A cable chain follows the gantry of our measuring machine, and its moving end needs a bracket on the gantry's foot plate. Zero is the plate's vertical outer edge, at the level of the chain's floor. The plate is aluminium, 35 mm thick, and its top lies 35 mm below that level. You may put threads in its edge.

The chain's end piece is 82 mm wide and 40 mm long. It covers 8 to 90 mm out from the edge and is held by two M5 screws from above, 38 and 60 mm out, at the middle of its length. The chain's lower run passes underneath, with its top 88 mm below the floor.

Chain and cables weigh about 20 N, and a hard stop adds as much along the travel. Nobody can get a spanner underneath once it's fitted. We build 40 a year.

This is an L: a shelf for the chain and a leg against the plate. Laser-cut and folded S235, 4 mm thick, does it with one bend, and zinc plating protects it.

The shelf reaches 90 mm out, to the far side of the chain's end piece, and is 40 mm wide, as much as that piece is long. The bend has a 4 mm inside radius, so its outer curve ends 8 mm from the edge, just where the end piece begins to need a flat. With 20 N at 49 mm the shelf sees 980 N mm / 107 mm³, about 9 MPa. It is there for stiffness rather than strength.

The M5 nuts are clinched into the underside, since no tool reaches there later. The leg runs down 62 mm and laps 27 mm of the plate's edge. Two M5 screws, 20 mm apart and 52 mm down, hold it near the middle of the plate's thickness.

CAD program (OpenSCAD, mm):

```openscad
// Y chain arm.

$fn = 96;
eps = 0.01;

FOOT_OUT = 690;
CHAIN_END = 40;
ARM_T = 4;
Y_CHAIN_W = 82;
Y_CHAIN_X = 739;
CLEAR_M5 = 5.5;
CLINCH_M5 = 6.4;  // self-clinching nuts: shank

arm_length = Y_CHAIN_X + Y_CHAIN_W / 2 - FOOT_OUT;
arm_drop = 62;


// A rectangle right of and below the origin, with its corner there rounded.
module rounded_corner(w, h, r) {
    hull() {
        translate([r, -r]) circle(r);
        translate([0, -h]) square([w, 1]);
        translate([w - 1, -h]) square([1, h]);
    }
}

// The section of a folded sheet. The inside radius is one thickness.
module folded(w, h, t) {
    difference() {
        rounded_corner(w, h, 2 * t);
        translate([t, -t]) rounded_corner(w, h, t);
    }
}

// Clearance holes for the screws
module clearance() {
    for (y = [-10, 10])
        translate([-eps, y, -52])
            rotate([0, 90, 0])
                cylinder(d = CLEAR_M5, h = ARM_T + 2 * eps);
}

// Holes for the nuts that are pressed into a sheet.
module clinch_holes() {
    for (x = [-11, 11])
        translate([Y_CHAIN_X - FOOT_OUT + x, 0, -ARM_T - eps])
            cylinder(d = CLINCH_M5, h = ARM_T + 2 * eps);
}

module y_chain_arm() {
    difference() {
        rotate([90, 0, 0])
            linear_extrude(CHAIN_END, center = true)
                folded(arm_length, arm_drop, ARM_T);
        clearance();
        clinch_holes();
    }
}

y_chain_arm();
```
